One rail is to serve two ways up a crystal furnace. In pairs, 470 mm apart inside, it forms the sides of a ladder from a deck up to the flat underside of a beam, 2,602 higher and 875 further along, with ten rungs 30 square between them; in pairs it is also the handrail of a steep stair, where each rail is held by two stanchions, 20 thick and 1,911 apart along the slope, and runs on freely for about 800 below the lower one. A person puts 1.5 kN on a rung, at worst all beside one rail, and a hand pulls the handrail's free end with 300 N from any side; 120 are needed a year, indoors.

The ladder needs a rail √(875² + 2,602²) = 2,745 long. The handrail needs about 1,911 + 800 = 2,711, so the same piece does for both.

It is mild steel hollow section, 60 x 30 x 2.5, sawn to length. Both ends are mitred 18.6 degrees off square. On the ladder they then lie flat on the deck and under the beam, and can be welded to the beam all round.

The 60 side lies in the direction in which a climber bends the rail. Of 1.5 kN, 0.48 kN acts across the slope, and 0.48 × 2.745 / 4 = 0.33 kN m gives about 54 MPa. On the handrail, 300 N sideways at the free end gives about 58 MPa across the narrow side. The width of 30 leaves 5 mm on each side of a stanchion for the weld, and a hand can close round it.

Left open, the tube would end in raw sawn edges 2.5 thick, which can cut a hand or catch a sleeve on the handrail. Both ends are therefore closed with a plate 63 x 30 x 3, welded all round, and the edges are ground round to 2 mm. The tube is sawn 3 short at each end to make room for the plates, so the rail keeps its length and still fits under the beam. On the ladder, deck and beam would cover open ends, but with plates on every rail all 120 are alike.

The part in CadQuery (millimetres):

```python
"""Sloping rail."""

from math import hypot
import cadquery as cq

DECK_Z = 3320
FLOOR_Z = 6130
FLOOR_T = 8
FLOOR_UNDER = FLOOR_Z - FLOOR_T
JOIST = (100, 200, 6)
DECK_LADDER_RUN = 875
DECK_LADDER_RISE = FLOOR_UNDER - JOIST[1] - DECK_Z
END_T, END_R = 3, 2  # the plates welded into the rail's length at both ends, and the radius of their edges


def box_tube(u, v, wall, lo, hi):
    """The outside and the bore of a hollow section with its drawn corners."""
    plane = cq.Workplane("XY", origin=(0, 0, lo))
    outer = plane.rect(u, v).extrude(hi - lo).edges("|Z").fillet(1.5 * wall)
    inner = plane.rect(u - 2 * wall, v - 2 * wall).extrude(hi - lo).edges("|Z").fillet(wall / 2)
    return outer, inner


def brace(u, v, wall, run, rise):
    """A hollow section along z that will lean by run over rise. Each end is mitred to sit level, and closed by a plate."""
    length = hypot(run, rise)
    drop = u * run / rise
    def mitred(inset):
        """The room between the two mitres, each moved inward by inset along the rail."""
        return (
            cq.Workplane("XZ")
            .polyline([(-u, inset - drop), (u, inset + drop), (u, length + drop - inset), (-u, length - drop - inset)])
            .close()
            .extrude(v, both=True)
        )

    outer, inner = box_tube(u, v, wall, -3 * u, length + 3 * u)
    closed = outer.intersect(mitred(0)).faces("<Z or >Z").edges().fillet(END_R)
    return closed.cut(inner.intersect(mitred(END_T * length / rise)))


result = brace(60, 30, 2.5, DECK_LADDER_RUN, DECK_LADDER_RISE)
```
